Lines are clipped to two steel D-rings on top of a rescue float, and each ring needs an anchor on the cloth crown. The ring is of 4 mm wire, with 40 mm clear inside its straight side, and must be able to swing. At worst the whole boat, 18 kg, hangs from one ring: about 180 N. People lie across this place and it is wet with sea water, so nothing may be hard or sharp. We need 400 a year.

A loop of webbing is soft, lets the ring swing and can be sewn to cloth. I hot-cut a piece 61 x 38 mm from 1.5 mm webbing; 38 mm leaves 2 mm of play in the ring's 40.

The fold has an inside radius of 2.1 mm round the 2 mm radius of the wire, so the ring turns freely. It turns through 192° instead of 180°: the upper leg, about 20 mm long, drops 20 x sin 12° = 4 mm and meets the lower leg at its end, ready to be stitched. The lower leg is 32 mm long and sticks out 12 mm or so beyond it, which gives a seam on the cover alone.

Both legs share the load: 180 / (2 x 38 x 1.5) = 1.6 MPa. The seam, not the webbing, sets the limit.

The part in CadQuery (millimetres):

```python
"""Ring tab."""

import math
import cadquery as cq

WEB_T = 1.5
TAB_W = 38


def neutral(radius, thickness):
    return 0.38 if radius <= thickness else 0.43 if radius <= 3 * thickness else 0.5


def allowance(angle, radius, thickness):
    return math.radians(abs(angle)) * (radius + neutral(radius, thickness) * thickness)


ANGLE = 192
RADIUS = 2.1  # inside of the bend
OUTER = RADIUS + WEB_T


def around(angle, radius, y):
    """Point on the bend, whose axis runs along y above the end of the web."""
    a = math.radians(angle)
    return cq.Vector(radius * math.sin(a), y, OUTER - radius * math.cos(a))


# flat web, up to the start of the bend at x = 0
web = cq.Workplane("XY").box(32, TAB_W, WEB_T, centered=(False, True, False)).translate((-32, 0, 0))

# bend, lofted through nine sections
rungs = [
    cq.Wire.makePolygon(
        [
            around(ANGLE * k / 8, OUTER, -TAB_W / 2),
            around(ANGLE * k / 8, OUTER, TAB_W / 2),
            around(ANGLE * k / 8, RADIUS, TAB_W / 2),
            around(ANGLE * k / 8, RADIUS, -TAB_W / 2),
        ],
        close=True,
    )
    for k in range(9)
]
bend = cq.Workplane(obj=cq.Solid.makeLoft(rungs))

# return leg, with what the bend leaves of the 29 mm
a = math.radians(ANGLE)
leg_plane = cq.Plane(
    origin=around(ANGLE, OUTER, 0),
    xDir=(math.cos(a), 0, math.sin(a)),
    normal=(-math.sin(a), 0, math.cos(a)),
)
leg = cq.Workplane(leg_plane).box(
    29 - allowance(ANGLE, RADIUS, WEB_T), TAB_W, WEB_T, centered=(False, True, False)
)

result = web.union(bend).union(leg)
```
